A potentiometer reads the angle of a servo's output shaft, over 100° either way, and any lost motion between the two shows up as a position error. This link joins them: above, the brass output has a blind slot 7.4 x 5.4 mm with R1.7 corners, 3 mm deep from its mouth; from below comes the potentiometer's 4 mm shaft, with two flats 2 mm apart, whose flatted end reaches 2.5 mm into the slot and must slide in at assembly. The link should also pass through an 8 mm bearing bore under the slot. It carries only the sensor's friction; 30,000 a year.

The link needs to be free of play yet easy to push together, with sizes that vary from shot to shot. A plain block with 0.1 mm clearance a side would let the flatted shaft turn about 3° each way, which is useless for a sensor.

So the block, 7.2 x 5.2 x 3 mm, fits loosely and small ribs take up the clearance. Four round ribs outside overlap the slot by 0.04 mm each and hold the coupler in the brass. Four inside press on the shaft's flats by the same amount. Each rib tapers at the end that meets its partner first, and the block's leading edges are chamfered 0.3 mm.

Acetal suits this: it is springy enough for the ribs to give without cracking, and slides easily on the shaft. Walls are about 1.5 mm all round the hole.

With R1.7 corners the block measures 7.6 mm across its diagonal, so it clears the 8 mm bearing.

CAD program (FreeCAD, mm):

```python
"""Sensor coupler."""

import math

import FreeCAD as App
import Part
from FreeCAD import Vector

LEAD_IN = 0.3
COUPLER = (7.2, 5.2, 3)
COUPLER_R = 1.7
COUPLER_PLAY = 0.2
CRUSH_R, CRUSH, CRUSH_X = 0.35, 0.04, (1.6, 1.1)  # ribs outside and inside the coupler take up its play
POT_SHAFT_D = 4
POT_BLADE = 2


def crush_rib(r, length):
    """A round rib that stands a little out of a wall and gives to what is pushed in, with a lead-in at its top."""
    shank = Part.makeCylinder(r, length - LEAD_IN)
    tip = Part.makeCone(r, r - LEAD_IN * 3 / 4, LEAD_IN, Vector(0, 0, length - LEAD_IN))
    return shank.fuse(tip)


def blade(play):
    """The potentiometer shaft's end, flatted on both sides."""
    r = (POT_SHAFT_D + play) / 2
    y = (POT_BLADE + play) / 2
    x = math.sqrt(r**2 - y**2)
    outline = [
        Part.LineSegment(Vector(-x, -y, 0), Vector(x, -y, 0)),
        Part.Arc(Vector(x, -y, 0), Vector(r, 0, 0), Vector(x, y, 0)),
        Part.LineSegment(Vector(x, y, 0), Vector(-x, y, 0)),
        Part.Arc(Vector(-x, y, 0), Vector(-r, 0, 0), Vector(-x, -y, 0)),
    ]
    return Part.Face(Part.Wire([c.toShape() for c in outline]))


rib = crush_rib(CRUSH_R, COUPLER[2] - LEAD_IN)

coupler = Part.makeBox(*COUPLER, Vector(-COUPLER[0] / 2, -COUPLER[1] / 2, 0))
upright = [e for e in coupler.Edges if e.BoundBox.ZLength > COUPLER[2] / 2]
coupler = coupler.makeFillet(COUPLER_R, upright)
top = [e for e in coupler.Edges if abs(e.CenterOfMass.z - COUPLER[2]) < 1e-6]
coupler = coupler.makeChamfer(LEAD_IN, top)

coupler = coupler.cut(blade(COUPLER_PLAY).extrude(Vector(0, 0, COUPLER[2])))
mouth = [
    e for e in coupler.Edges
    if abs(e.CenterOfMass.z) < 1e-6 and e.CenterOfMass.Length < POT_SHAFT_D / 2 + COUPLER_PLAY
]
coupler = coupler.makeChamfer(LEAD_IN, mouth)

outer_y = (COUPLER[1] + COUPLER_PLAY) / 2 + CRUSH - CRUSH_R
inner_y = POT_BLADE / 2 + CRUSH_R - CRUSH
hanging_rib = rib.rotated(Vector(0, 0, 0), Vector(1, 0, 0), 180)
ribs = []
for sx in (-1, 1):
    for sy in (-1, 1):
        ribs.append(rib.translated(Vector(sx * CRUSH_X[0], sy * outer_y, 0)))
        ribs.append(hanging_rib.translated(Vector(sx * CRUSH_X[1], sy * inner_y, COUPLER[2])))

result = coupler.multiFuse(ribs).removeSplitter()
Part.show(result)
```
